In the base of a motion platform, two upright 4 mm sheets run side by side: a cheek that holds a leg's joint, and an outer arm. This part braces one against the other and carries a corner of the deck sheet. Datum: on the floor, below the cheek's screws, in the cheek's face toward the arm; x runs along the cheek, y toward the arm, which is to the right of x as seen from above.

- Cheek: two M6 screws at x = 0, 44 and 66 mm high.
- Arm: its facing side is at y = 90; two M8 screws at x = 101, 44 and 66 mm high.
- Deck: its underside is 76 mm high; one M6 screw from above at x = 63, y = 38, with no access from below.
- Free length: x = -50 to 130, between a tie rod and other screws' nuts. At the arm it starts only at x = 58: up to there another 4 mm sheet lies on the arm's facing side, with a screw's nut at x = 44 that reaches in to y = 80.
- The leaning leg pushes the cheek sideways with up to 565 N, either way, at x = -154. That lies between the cheek's fixed end and the tie rod, at x = -68, which take most of it.
- Indoors, bolted, 360 a year.

Two parallel faces 90 mm apart, with their screws offset by 101 mm, suit a Z-shaped strip. It is laser-cut from 4 mm S235 and bent twice, so that its web crosses at 60° and an end lies flat on each sheet. The strip is 44 mm high, from 32 to 76 mm above the floor, which takes both pairs of screws and reaches the deck.

The ends bend most at their screws, where the two M8 screws' holes leave 44 - 2 × 9 = 26 mm of the height. If the rib took the whole push, that would be 565 × 101 / 2 / (26 × 4² / 6) = 412 MPa, far above S235's yield of 235 MPa. The tie rod and the cheek's fixed end take most of it, so the rib sees far less; even half the push would give 206 MPa.

The deck's screw needs a thread that nobody has to hold. A 26 mm wide tab is therefore folded from the web's upper edge, between two reliefs, with its top at 76 mm. It is drilled 8.75 mm for a self-clinching M6 nut, pressed in before assembly. The other holes are clear, 6.6 and 9 mm, to let the sheets settle. The rib is powder-coated.

The model, in CadQuery:

```python
"""Tray rib left. Its origin lies on the floor, under the middle of the web, at x = 46.6, y = 47.2 from the brief's datum.
x runs as in the brief, but y runs the other way, toward the cheek."""

import math
import cadquery as cq

LEG_Y = 380  # centre of the machine to the upright plane of a leg
CLEAR = {6: 6.6, 8: 9}
T_FRAME = 4
CHEEK_HALF = 47
OUTER_Y, INNER_Y = LEG_Y + CHEEK_HALF, LEG_Y - CHEEK_HALF
ARM_LOW, ARM_TOP = 32, 76
RIB_SCREW_X = -255
BOLT_Z = (44, 66)
TAB_WIDTH = 26
TAB_LENGTH = 24
TAB_SCREW = 19
RIB_R, RIB_ENDS, RIB_TAB = 460, (-374, -240), 178
BRACE_SCREW_X = -356
CLINCH = {6: 8.75}  # holes for self-clinching nuts
SIN, COS = math.sin(math.radians(30)), math.cos(math.radians(30))


def bores(d, y, depth, *points):
    """Holes (x, z) from the upright plane at y toward -y."""
    return cq.Workplane("XZ", origin=(0, y, 0)).pushPoints(points).circle(d / 2).extrude(depth)


def side_x(r, y):
    """Where the line r from the centre, square to the front left corner, crosses the line -y of the front side."""
    return -(r - y * SIN) / COS


def from_corner(x, r):
    """A point x across and r along the front left corner, on the front side."""
    return x * SIN - r * COS, -x * COS - r * SIN


def upright_edges(*points):
    """Selects the rib's upright edges at the points (x, y)."""
    middle = (ARM_LOW + ARM_TOP) / 2
    first, second = [cq.selectors.NearestToPointSelector((x, y, middle)) for x, y in points]
    return first + second


t = T_FRAME
home_x, home_y = from_corner(RIB_TAB, RIB_R)

# The bent strip, with inner bend radii of t
y1, y2 = -INNER_Y - 2 * t, -OUTER_Y
x1, x2 = side_x(RIB_R, -y1), side_x(RIB_R, -y2)
miter = t * SIN / COS
near1, near2 = (x1, y1), (x2, y2)
far1, far2 = (x1 + miter, y1 + t), (x2 + miter, y2 + t)
rib = (
    cq.Workplane("XY", origin=(0, 0, ARM_LOW))
    .polyline([
        (RIB_ENDS[0], y1), near1, near2, (RIB_ENDS[1], y2),
        (RIB_ENDS[1], y2 + t), far2, far1, (RIB_ENDS[0], y1 + t),
    ])
    .close()
    .extrude(ARM_TOP - ARM_LOW)
)
rib = rib.edges("|Z").edges(upright_edges(near1, far2)).fillet(t)
rib = rib.edges("|Z").edges(upright_edges(far1, near2)).fillet(2 * t)

rib = (
    rib.cut(bores(CLEAR[6], -INNER_Y - t, t, *[(BRACE_SCREW_X, z) for z in BOLT_Z]))
    .cut(bores(CLEAR[8], t - OUTER_Y, t, *[(RIB_SCREW_X, z) for z in BOLT_Z]))
    .translate((-home_x, -home_y, 0))
)

# Notch in the web, with a relief on either side of the tab
half, bend, low = TAB_WIDTH / 2, ARM_TOP - 2 * t, ARM_TOP - 2.75 * t
notch = (
    cq.Workplane(cq.Plane(origin=(0, 0, 0), xDir=(-SIN, COS, 0), normal=(COS, SIN, 0)))
    .polyline([
        (-half - t, low), (-half, low), (-half, bend), (half, bend),
        (half, low), (half + t, low), (half + t, ARM_TOP + t), (-half - t, ARM_TOP + t),
    ])
    .close()
    .extrude(t)
)

# A tab folded from the web, with its upper face at the top, drilled for an M6 clinch nut
diagonal = math.sqrt(0.5)
tab = (
    cq.Workplane(cq.Plane(origin=(0, 0, 0), xDir=(COS, SIN, 0), normal=(SIN, -COS, 0)))
    .moveTo(0, bend)
    .lineTo(t, bend)
    .threePointArc((2 * t - t * diagonal, bend + t * diagonal), (2 * t, ARM_TOP - t))
    .lineTo(2 * t + TAB_LENGTH, ARM_TOP - t)
    .lineTo(2 * t + TAB_LENGTH, ARM_TOP)
    .lineTo(2 * t, ARM_TOP)
    .threePointArc((2 * t - 2 * t * diagonal, bend + 2 * t * diagonal), (0, bend))
    .close()
    .extrude(TAB_WIDTH / 2, both=True)
    .edges("|Z")
    .fillet(3)
)
screw = (
    cq.Workplane("XY", origin=(TAB_SCREW * COS, TAB_SCREW * SIN, ARM_TOP - t))
    .circle(CLINCH[6] / 2)
    .extrude(t)
)

result = rib.cut(notch).union(tab.cut(screw))
```
